- The part: one side of a trailing nose wheel fork on a UAV, two to an aircraft, 120 a year.
- Datum: the wheel's axle, M8; x forward, z up.
- Top joint: a metal block between the two sides, 38.1 mm wide, from x = 48 to 108 and z = 123.7 to 138. It has M4 threads in its flanks at x = 55 and 98, z = 130.9.
- Wheel: tyre 84 x 28 mm, hub with spacers 38.1 mm wide between the sides.
- Loads on the whole fork: 440 N upwards at the axle when the leg's spring reaches its end; 85 N sideways from scrubbing.
- Spray and grit from wet runways.

Both joints lie in one plane, 38.1 mm apart across the fork, so each side can be a flat plate with no bends. I cut it by laser from 6061-T6 aluminium, 3.04 mm thick, and paint it. One shape serves both sides.

The upward load works in the plate's plane, where it is deep and strong. At the top, each blade's 220 N acts 76 mm behind the middle of the two screws. Being 43 mm apart, they share that moment at about 390 N each. The rear one also takes its half of the 220 N, about 500 N in all.

The side load settles the thickness. The blades and the axle bend as a frame, with 42 N on each blade over half of its free length, which is 146 mm along the slant. At the axle hole, where about 14.5 mm of width is left, that gives about 140 MPa, well below yield.

The blade is 60 mm wide at the block and narrows in two curves to a round end about the 8.4 mm axle hole. The tyre clears it by 5 mm.

The part in FreeCAD (millimetres):

```python
"""Fork blade, drawn flat: x forward, y up (the brief's z). The axle lies at x = 522, y = 42."""

import FreeCAD as App
import Part
from FreeCAD import Vector
import math

SHEET = 3.04
NOSE_X = 522
NOSE_TYRE = (84, 28)
AXLE_HOLE = 8.4
CROWN_Z = 180


def disc(d, x, y):
    return Part.Face(Part.Wire(Part.Circle(Vector(x, y, 0), Vector(0, 0, 1), d / 2).toShape()))


def plate(outline, thickness, holes=()):
    """A flat piece about its middle plane."""
    base = Vector(0, 0, -thickness / 2)
    up = Vector(0, 0, thickness)
    part = outline.translated(base).extrude(up)
    for hole in holes:
        part = part.cut(hole.translated(base).extrude(up))
    return part


def line(start, end):
    return Part.LineSegment(Vector(*start), Vector(*end)).toShape()


def radius_arc(start, end, radius):
    """The shorter arc, bulging left of the way from start to end, or right if the radius is negative."""
    start, end = Vector(*start), Vector(*end)
    chord = end - start
    sagitta = abs(radius) - math.sqrt(radius**2 - (chord.Length / 2) ** 2)
    left = Vector(-chord.y, chord.x, 0).normalize()
    middle = (start + end) * 0.5 + left * math.copysign(sagitta, radius)
    return Part.Arc(start, middle, end).toShape()


NOSE_Z = NOSE_TYRE[0] / 2
FORK_CROWN = (570, 630)
CROWN_T = 14.3
FORK_SCREWS = (577, 620)
LEG_FOOT = CROWN_Z - CROWN_T
CROWN_MID = CROWN_Z - CROWN_T / 2
CORNER_R = 1

rear, front = FORK_CROWN
sketch = Part.Face(Part.Wire([
    line((rear, LEG_FOOT), (rear, CROWN_Z - CORNER_R)),
    radius_arc((rear, CROWN_Z - CORNER_R), (rear + CORNER_R, CROWN_Z), CORNER_R),
    line((rear + CORNER_R, CROWN_Z), (front - CORNER_R, CROWN_Z)),
    radius_arc((front - CORNER_R, CROWN_Z), (front, CROWN_Z - CORNER_R), CORNER_R),
    line((front, CROWN_Z - CORNER_R), (front, LEG_FOOT)),
    radius_arc((front, LEG_FOOT), (NOSE_X + 7, NOSE_Z - 9), 420),
    radius_arc((NOSE_X + 7, NOSE_Z - 9), (NOSE_X - 9, NOSE_Z + 7), 11.5),
    radius_arc((NOSE_X - 9, NOSE_Z + 7), (rear, LEG_FOOT), -190),
]))

result = plate(sketch, SHEET, [disc(AXLE_HOLE, NOSE_X, NOSE_Z), *(disc(4.5, x, CROWN_MID) for x in FORK_SCREWS)])
Part.show(result)
```
